A vertical slide needs something to interrupt its two end switches. 60 a year.

Sizes in mm from the slide's front face and from the middle of its stop dog, with the slide down:

- It shares the dog's two M3 screws, at x ±7.5, and lies between slide and dog. The dog is 24 wide and 10 high.
- The switches are fixed fork light barriers at x −22. Their slots are 6 wide, open 3 from the slide's face and end 9 from it. The fork bodies are 13.4 wide.
- Beams: 4 below and 36 above the dog's middle.
- Travel is 32 upward. Each switch must work 1 before the end of travel.
- The head is shaken at up to 1 g.

The flag only blocks light, so thin sheet is enough: 1 mm stainless, laser-cut, with one bend. It adds just 1 mm under the dog and needs no screws of its own.

Its height sets the switching points. With 10 mm, the lower edge is 5 below the middle and passes the lower beam by 1 at the bottom. At the top, the upper edge stands at 32 + 5 = 37 and passes the upper beam by 1.

The base reaches left to the forks and is bent there into a vane at x −22, with 2.5 free on either side in the slot. The vane ends 7.5 from the slide's face. That is 4.5 into the slot and 1.5 short of its bottom. The flat base passes 2 above the fork bodies.

Both holes are 3.4, so the screws pass freely.

The part in build123d (millimetres):

```python
"""Flag."""

import math
from dataclasses import dataclass
from itertools import product as combinations
from build123d import *

FRONT = (0, -1, 0)
PITCH = {2: 0.4, 2.5: 0.45, 3: 0.5, 4: 0.7, 5: 0.8}
CLEAR = {2: 2.4, 2.5: 2.9, 3: 3.4, 4: 4.5}
DRILL_POINT = 140
LEAD_IN = 0.4


def grid(xs, ys, zs):
    """All points with these coordinates; each is one number or several."""
    return list(combinations(*(v if isinstance(v, (list, tuple)) else [v] for v in (xs, ys, zs))))


def both(v, about=0):
    return [about - v, about + v]


def outline(plane, corners):
    """A sketch through corners (u, v) or (u, v, radius)."""
    with BuildSketch(plane) as sketch:
        Polygon(*[c[:2] for c in corners], align=None)
        for u, v, radius in (c for c in corners if len(c) > 2):
            fillet(sketch.vertices().sort_by_distance((u, v, 0))[0], radius)
    return sketch.sketch


@dataclass(frozen=True)
class Holes:
    """A pattern of like holes, with their mouths at points and facing out."""
    out: tuple
    points: list
    d: float
    depth: float
    kind: str = "drilled"  # or tapped, reamed, bored
    blind: bool = False
    counterbore: tuple = (0, 0)
    countersink: float = 0

    @property
    def drill(self):
        return {"tapped": self.d - PITCH.get(self.d, 0), "reamed": round(self.d - 0.2, 1)}.get(self.kind, self.d)

    @property
    def drill_depth(self):
        return self.depth + self.blind * {"tapped": 3 * PITCH.get(self.d, 0), "reamed": 1}.get(self.kind, 0)

    def seats(self, at=Location(), lift=0):
        """Where the screws' heads bear."""
        return [at * Plane(p, z_dir=self.out).location * Pos(0, 0, lift - self.counterbore[1]) for p in self.points]

    def cut(self):
        r, core = self.d / 2, self.drill / 2
        mouth = self.countersink / 2 or r + LEAD_IN * (self.kind == "bored")
        side = [(mouth, 0), (r, r - mouth)] if mouth > r else [(r, 0)]
        if self.counterbore[0]:
            side = [(self.counterbore[0] / 2, 0), (self.counterbore[0] / 2, -self.counterbore[1]), (r, -self.counterbore[1])]
        side.append((r, -self.depth))
        if self.drill_depth > self.depth:
            side += [(core, -self.depth), (core, -self.drill_depth)]
        point = self.blind * core / math.tan(math.radians(DRILL_POINT / 2))
        with BuildPart(mode=Mode.PRIVATE) as tool:
            revolve(outline(Plane.XZ, [(0, 0), *side, (0, -self.drill_depth - point)]), Axis.Z)
        with Locations(*[Plane(p, z_dir=self.out).location for p in self.points]):
            add(tool.part, mode=Mode.SUBTRACT)

    def threads(self):
        return [{"male": False, "d": self.d, "pitch": PITCH[self.d], "from": list(p), "to": [a - self.depth * b for a, b in zip(p, self.out)]} for p in self.points]


def drill(*patterns):
    for holes in patterns:
        holes.cut()


DOG_W = 24
DOG_H = 10
DOG_SCREW_X = 7.5
FORK_X = -22
FLAG_T, FLAG_BEND, FLAG_VANE = 1, 1, 7.5
FLAG_HOLES = Holes(FRONT, grid(both(DOG_SCREW_X), -FLAG_T, 0), CLEAR[3], FLAG_T)

outer, inner = FORK_X - FLAG_T / 2, FORK_X + FLAG_T / 2
with BuildPart() as flag:
    extrude(outline(Plane.XY, [(DOG_W / 2, 0), (outer, 0, FLAG_BEND + FLAG_T), (outer, -FLAG_VANE), (inner, -FLAG_VANE),
                               (inner, -FLAG_T, FLAG_BEND), (DOG_W / 2, -FLAG_T)]), DOG_H / 2, both=True)
    drill(FLAG_HOLES)

result = flag.part
```
